- Job: shut the rear end of a servo motor over its encoder, keep out dust and splashes, and carry the feedback connector. It comes off for service.
- Datum: joint face, z = 0, rearward positive, y up.
- Rear shield: 73.96 mm spigot entering 6 mm, with an O-ring of 1.5 mm cord between z = 2.2 and 4.2; M3 threads 9 mm deep at (±31.5, ±31.5); a 3 mm dowel at (-37.2, -14.8) standing out 3 mm. Its outside is an 81 mm square with 10 mm corners.
- Encoder, board and plug: 58 mm across, up to z = 26.2, with a loop of 3 mm cable behind.
- Connector: 25.7 mm square foot centred at x = 15, z = 20, on a flat at y = 39.8; four M3 screws 19.8 mm apart, reaching in 5 mm; O-ring of 19 mm bore; leads pass through its middle.
- Must end before z = 50.
- 10,000 a year.

A deep, closed cup with thick corners suits die casting in A380. Only the mouth, the connector's flat and the holes are machined.

The cup is 41 mm long with a 3 mm end, which leaves about 12 mm behind the encoder's plug for the cable loop. Its mouth is bored to 74 mm for 7 mm and widens at the edge, so the O-ring slides in unhurt. The spigot centres the cover, so the dowel's hole is 3.3 mm.

Long M3 x 45 screws run through the corners from the rear, with their heads sunk. They grip 37.8 mm and enter the shield's threads by 7.2 mm. Cored wells 35 mm deep beside them even out the wall.

The connector's flat sits over a 14 mm lead hole. Its two inner screw holes end blind in a rib. The two outer ones run out into a cored corner pocket, which lies outside both seals and so opens no path for water.

CAD program (CadQuery, mm):

```python
"""Encoder cover."""

from math import radians, tan
import cadquery as cq

STOCK = 0.5  # left on cast faces that are machined
SEAM = 0.4  # chamfer round the castings' machined faces
DRAFT_OUT = 0.7
DRAFT_PIN = 1
DRAFT_LOW = 3
CAST_FILLET = 1
TIP_FILLET = 0.5
PITCH = {3: 0.5, 4: 0.7, 5: 0.8}
CLEARANCE = {3: 3.4, 4: 4.5, 6: 6.6}
HOLE_LEAD, RUN_OUT = 0.3, 2  # chamfer of tapped and reamed holes; pitches drilled past a thread
REAR_DOWEL = (37.2, -14.8)
COVER_DOWEL = (-REAR_DOWEL[0], REAR_DOWEL[1])
DOWEL_DEPTH = 3.3
DOWEL_SLIP_D = 3.3  # the spigot centres, the dowel only clocks
BORE_D = 74
MOUTH_L, MOUTH_STEP = 1.4, 0.5  # lead-in for the O-ring
BODY_W, BODY_L = 80, 220
SHIELD_AT = 139
COVER_AT = 179
SHIELD_L = COVER_AT - SHIELD_AT
COVER_L = BODY_L - COVER_AT
REAR_CLIP = 10
COVER_EDGE_R = 1.5
COVER_END, COVER_ROOM_D, COVER_SEAT = 3, 73.4, 7
COVER_SCREW_XY = 31.5
COVER_CBORE_D, COVER_GRIP = 6.5, 37.8
COVER_WELL_X, COVER_WELL_Y, COVER_WELL_D, COVER_WELL_L = 25.8, 34.6, 5.2, 35  # even out the wall, and leave 3 behind the O-ring
COVER_POCKET = [(27.8, 32), (COVER_WELL_Y, COVER_WELL_X), (COVER_SCREW_XY, COVER_SCREW_XY)]  # in the connector's corner, below its screws' tips and 2.2 behind the O-ring
SOCKET_X = 15
FEEDBACK_AT = 199
PAD_Y, PAD_W, PAD_R = 39.8, 27.5, 3.5  # milled seat under a foot
WAY_D = 14
WAY_INBOARD = 1.2
WAY_FLOOR = 25
SCREW_RIB_R, SCREW_RIB_Y = 4.5, 35  # keeps the inner foot screws' holes blind
FOOT_HOLES = 19.8
FOOT_THREAD = 6


def corners(x, y):
    return [(x, y), (-x, y), (-x, -y), (x, -y)]


def lean(depth, angle):
    return depth * tan(radians(angle))


CAST_W = BODY_W + 2 * lean(SHIELD_L + STOCK, DRAFT_OUT)  # shield and cover at their partings
COVER_SCREWS = corners(COVER_SCREW_XY, COVER_SCREW_XY)
COVER_WELLS = corners(COVER_WELL_X, COVER_WELL_Y)[1:] + corners(COVER_WELL_Y, COVER_WELL_X)[1:]
FOOT_SCREWS = corners(FOOT_HOLES / 2, FOOT_HOLES / 2)
FEEDBACK_PAD = cq.Plane(origin=(SOCKET_X, PAD_Y, FEEDBACK_AT - COVER_AT), xDir=(-1, 0, 0), normal=(0, 1, 0))
FRONT_FACE = cq.Plane(origin=(0, 0, 0), xDir=(1, 0, 0), normal=(0, 0, -1))


def turned(points):
    """A half section through (radius, z), revolved about z."""
    return cq.Workplane("XZ").polyline(points).close().revolve(360, (0, 0, 0), (0, 1, 0))


def inside_of(contour):
    """All that lies between a contour and the axis."""
    return turned([(0, contour[0][1]), *contour, (0, contour[-1][1])])


def core_pin(diameter, tip, root, draft=DRAFT_PIN):
    """The room of a cored hole: its diameter at z = tip, widening toward z = root."""
    pin = inside_of([(diameter / 2, tip), (diameter / 2 + lean(abs(root - tip), draft), root)])
    return pin.edges(cq.selectors.NearestToPointSelector((0, 0, tip))).fillet(TIP_FILLET)


def blind_holes(plane, places, diameter, depth, drill, deeper):
    """The room of chamfered holes under a plane, each with its drilled end and the drill's point."""
    r, end = diameter / 2, -depth - deeper
    pilot = [(drill / 2, -depth), (drill / 2, end)] if deeper else []
    hole = turned([(0, 0), (r + HOLE_LEAD, 0), (r, -HOLE_LEAD), (r, -depth), *pilot, (0, end - 0.3 * drill)]).val()
    holes = [hole.moved(cq.Location(plane) * cq.Location(cq.Vector(x, y, 0))) for x, y in places]
    return cq.Workplane(obj=cq.Compound.makeCompound(holes))


def tapped_holes(plane, places, size, depth):
    return blind_holes(plane, places, size, depth, size - PITCH[size], RUN_OUT * PITCH[size])


def dowel_slip_hole(plane, place):
    return blind_holes(plane, place, DOWEL_SLIP_D, DOWEL_DEPTH, DOWEL_SLIP_D, 0)


def from_front(places):
    """Places as they lie on FRONT_FACE."""
    return [(x, -y) for x, y in places]


def rim(part, end):
    """The outer edges of the part's end face."""
    return part.newObject(part.faces(end).val().outerWire().Edges())


MOUTH = [(BORE_D / 2 + MOUTH_STEP, 0), (BORE_D / 2, MOUTH_L)]
COVER_MOUTH = [*MOUTH, (BORE_D / 2, COVER_SEAT)]


def encoder_cover_casting():
    floor = COVER_L - COVER_END
    outline = cq.Sketch().rect(CAST_W, CAST_W).vertices().chamfer(REAR_CLIP)
    casting = (
        cq.Workplane("XY", origin=(0, 0, -STOCK))
        .placeSketch(outline)
        .extrude(COVER_L + STOCK, taper=DRAFT_OUT)
    )
    casting = rim(casting, ">Z").fillet(COVER_EDGE_R)

    room = inside_of([(COVER_ROOM_D / 2, -STOCK), (COVER_ROOM_D / 2 - lean(floor, DRAFT_PIN), floor)])
    casting = casting.cut(room.faces(">Z").edges().fillet(CAST_FILLET))

    rib_l = floor - (COVER_SEAT - STOCK)
    rib = cq.Solid.makeCone(
        SCREW_RIB_R,
        SCREW_RIB_R - lean(rib_l, DRAFT_PIN),
        rib_l,
        pnt=cq.Vector(SOCKET_X - FOOT_HOLES / 2, SCREW_RIB_Y, floor),
        dir=cq.Vector(0, 0, -1),
    )
    casting = casting.union(cq.Workplane(obj=rib))

    well = core_pin(COVER_WELL_D, COVER_WELL_L, -STOCK)
    for x, y in COVER_WELLS:
        casting = casting.cut(well.translate((x, y, 0)))

    pocket = (
        cq.Workplane("XY", origin=(0, 0, -STOCK))
        .polyline(COVER_POCKET)
        .close()
        .offset2D(COVER_WELL_D / 2 + lean(COVER_WELL_L + STOCK, DRAFT_PIN))
        .extrude(COVER_WELL_L + STOCK, taper=DRAFT_PIN)
        .faces(">Z")
        .edges()
        .fillet(TIP_FILLET)
    )
    casting = casting.cut(pocket)

    cbore = core_pin(COVER_CBORE_D, COVER_GRIP, COVER_L, DRAFT_LOW)
    for x, y in COVER_SCREWS:
        casting = casting.cut(cbore.translate((x, y, 0)))
    return casting


# the joint face, milled
cover = encoder_cover_casting().cut(cq.Workplane("XY").rect(2 * BODY_W, 2 * BODY_W).extrude(-2 * STOCK))
cover = rim(cover, "<Z").chamfer(SEAM)
cover = cover.cut(inside_of(COVER_MOUTH))
cover = cover.cut(cq.Workplane("XY").pushPoints(COVER_SCREWS).circle(CLEARANCE[3] / 2).extrude(COVER_GRIP))
cover = cover.cut(dowel_slip_hole(FRONT_FACE, from_front([COVER_DOWEL])))

# the feedback socket's seat, wire way and screws
cover = cover.cut(cq.Workplane(FEEDBACK_PAD).rect(PAD_W, PAD_W).extrude(2).edges("|Y").fillet(PAD_R))
cover = cover.cut(cq.Workplane(FEEDBACK_PAD).center(WAY_INBOARD, 0).circle(WAY_D / 2).extrude(WAY_FLOOR - PAD_Y))
cover = cover.cut(tapped_holes(FEEDBACK_PAD, FOOT_SCREWS, 3, FOOT_THREAD))

result = cover
```
